- Leads a 4 mm cable bundle through the middle of a robot joint, and carries the output's angle to a sensor at the back.
- Datum: a stop face inside the output's clamp ring. All distances run back from it.
- Clamp ring: M10 x 0.5 thread from 1.5 to 8 mm, with an 8 mm bore beyond the stop.
- Motor shaft: 11 mm bore, spinning round the part at up to 1,600 rpm.
- Steadying bearing: 10 mm bore, from 71.2 to 75.2 mm.
- Magnet ring for the sensor: 13 mm bore, 4 mm long, from 76.5 to 80.5 mm.
- It goes in last, from the back, and can be gripped only there. Tightening torque is 3 N m.
- The cables must not chafe. 60 a year.

The part must pass through a 10 mm bearing and a spinning 11 mm bore, and still let cables through. That leaves a tube 9.97 mm outside and 8 mm inside, 80.5 mm long, with 2 mm round the bundle.

At the front it screws into the clamp ring. A short 9.3 mm nose runs ahead of the thread and meets the stop. Tightening to 3 N m shears the thread's root at about 40 MPa, which 6061-T6 stands well.

The back end does three jobs. Its bore flares to about 10 mm, so the cables bend over no sharp edge. Its outside has six flats, 11.94 mm across, for a socket. The corners between them are turned to 12.96 mm, and the magnet ring is glued over these after tightening, against a small collar.

Aluminium also doesn't disturb the magnet's field. Drawn tube is turned and threaded, and then the hexagon is milled.

CAD program (build123d, mm):

```python
"""Large cable tube. z = 0 is the joint's seam, and z runs toward the front: the stop face lies at z = 34.5, and the tube's back end at z = -46. It goes in from the back with retaining compound, and a socket on its flared head draws it to 3 N m. Then the output encoder's magnet is glued over the hexagon's corners."""

import math
from typing import NamedTuple
from build123d import *

BAND_T = 1.1


class Joint(NamedTuple):
    """One size of joint. z runs along its axis from the seam toward the output."""

    skin: float  # diameter of the links round it
    seat: float  # where the links slide on
    radial: tuple  # angles of the screws that hold a link
    radial_l: float
    top: float  # outer face of the bell
    plate: float  # its thickness
    nose: float  # output bearing and gear sleeve
    race: float  # the rollers' circle
    ring_w: float
    bell_circle: float
    bell_bolt: float
    bell_bolts: int
    bell_bolt_l: float
    gear: float  # circular spline
    gear_w: float
    gear_circle: float
    gear_bolt: float
    gear_bolts: int
    gear_bolt_l: float
    pitch: float  # of the teeth
    cup: float  # depth of the flexspline beyond the circular spline
    boss: float
    boss_t: float
    boss_bore: float
    boss_circle: float
    boss_bolt: float
    boss_bolt_l: float
    boss_pin: tuple  # two dowels share the circle with six screws
    stator: float
    stack: float
    coil: float  # height of the end windings
    air: float  # the stator's bore
    rotor: float  # the rotor's bore
    lead: float  # radius at which the motor's leads leave
    brake_d: float
    ratio: int
    rated: float  # N m
    peak: float
    speed: float  # degrees a second

    rebate = property(lambda j: j.skin - 2 * BAND_T)
    pilot = property(lambda j: round(j.pitch) + 3)
    ring_top = property(lambda j: j.top - j.plate)
    ring_low = property(lambda j: j.ring_top - j.ring_w)
    gear_top = property(lambda j: j.ring_low - j.cup)
    gear_low = property(lambda j: j.gear_top - j.gear_w)
    bulkhead = property(lambda j: j.gear_low - BULKHEAD)
    stack_top = property(lambda j: j.bulkhead - COIL_GAP - j.coil)
    stack_low = property(lambda j: j.stack_top - j.stack)
    shield = property(lambda j: j.stack_low - j.coil - COIL_GAP)
    housing_end = property(lambda j: j.shield - SHIELD_STEP)
    brake = property(lambda j: j.shield - SHIELD_T)
    board = property(lambda j: j.brake - BRAKE_T - BRAKE_POST)
    tube_end = property(lambda j: j.board - BOARD_T - TUBE_PROUD)
    clamp = property(lambda j: j.ring_low - j.boss_t)
    tube_top = property(lambda j: j.clamp - CLAMP_T + TUBE_SEAT[-1])
    shield_circle = property(lambda j: min(j.stator + 7, j.seat - 6.5))
    seal_z = property(lambda j: j.gear_top + 8)


BULKHEAD = 6.2
COIL_GAP = 0.8
SHIELD_T = 4
SHIELD_STEP = 1.5
CABLE_TUBE = (10, 8)
TUBE_PROUD = 1.8
TUBE_NOSE = 9.3
TUBE_SEAT = (2.5, 9, 10.5)  # how deep in the clamp ring the pilot, the thread and its run-out end
TUBE_HEX = 12
HEX_PLAY = 0.06
BRAKE_T = 9
BRAKE_POST = 4
BOARD_T = 1.6
MAGNET = (13, 18, 4)
CLAMP_T = 3
LARGE = Joint(94, 82, (50, 90, 130, 230, 270, 310), 10, 47, 5, 70, 51, 11, 40, 4, 12, 12, 70, 7.5, 62, 3, 12, 40, 50.8, 21.3, 32, 4, 16, 24, 5, 16, (4, 12), 70, 10, 5, 51, 40, 31, 56, 120, 60, 85, 80)


def broken(profile):
    """The corners (radius, z) of a turned outline; a third number chamfers that corner."""
    corners = []
    for before, here, after in zip([profile[-1], *profile], profile, [*profile[1:], profile[0]]):
        if len(here) == 2:
            corners.append(here)
            continue
        for other in (before, after):
            part = here[2] / math.dist(here[:2], other[:2])
            corners.append(tuple(a + (b - a) * part for a, b in zip(here[:2], other)))
    return corners


def half_section(profile):
    with BuildSketch(Plane.XZ) as half:
        with BuildLine():
            Polyline(*broken(profile), close=True)
        make_face()
    return half.sketch


def round_hexagon(across, low, high):
    """What a cutter takes away to leave six flats for a hexagon of this size."""
    with BuildPart() as chips:
        with BuildSketch(Plane.XY.offset(low)):
            Circle(across)
            RegularPolygon((across - HEX_PLAY) / 2, 6, major_radius=False, mode=Mode.SUBTRACT)
        extrude(amount=high - low)
    return chips.part


def cable_tube_profile(j):
    r, bore, seat, collar = CABLE_TUBE[0] / 2 - 0.015, CABLE_TUBE[1] / 2, MAGNET[0] / 2 - 0.02, MAGNET[0] / 2 + 0.7
    end, shoulder, nose = j.tube_end, j.tube_end + MAGNET[2], j.tube_top - TUBE_SEAT[2] + TUBE_SEAT[1] - 0.3
    return [(bore + 1.1, end), (seat, end, 0.2), (seat, shoulder), (collar, shoulder), (collar, shoulder + 0.8), (r, shoulder + 0.8), (r, nose - 0.3), (TUBE_NOSE / 2, nose), (TUBE_NOSE / 2, j.tube_top),
            (bore, j.tube_top), (bore, end + 3.4), (bore + 0.3, end + 1.4)]


j = LARGE

with BuildPart() as tube:
    revolve(half_section(cable_tube_profile(j)), Axis.Z)
    add(round_hexagon(TUBE_HEX, j.tube_end, j.tube_end + MAGNET[2]), mode=Mode.SUBTRACT)

result = tube.part
```
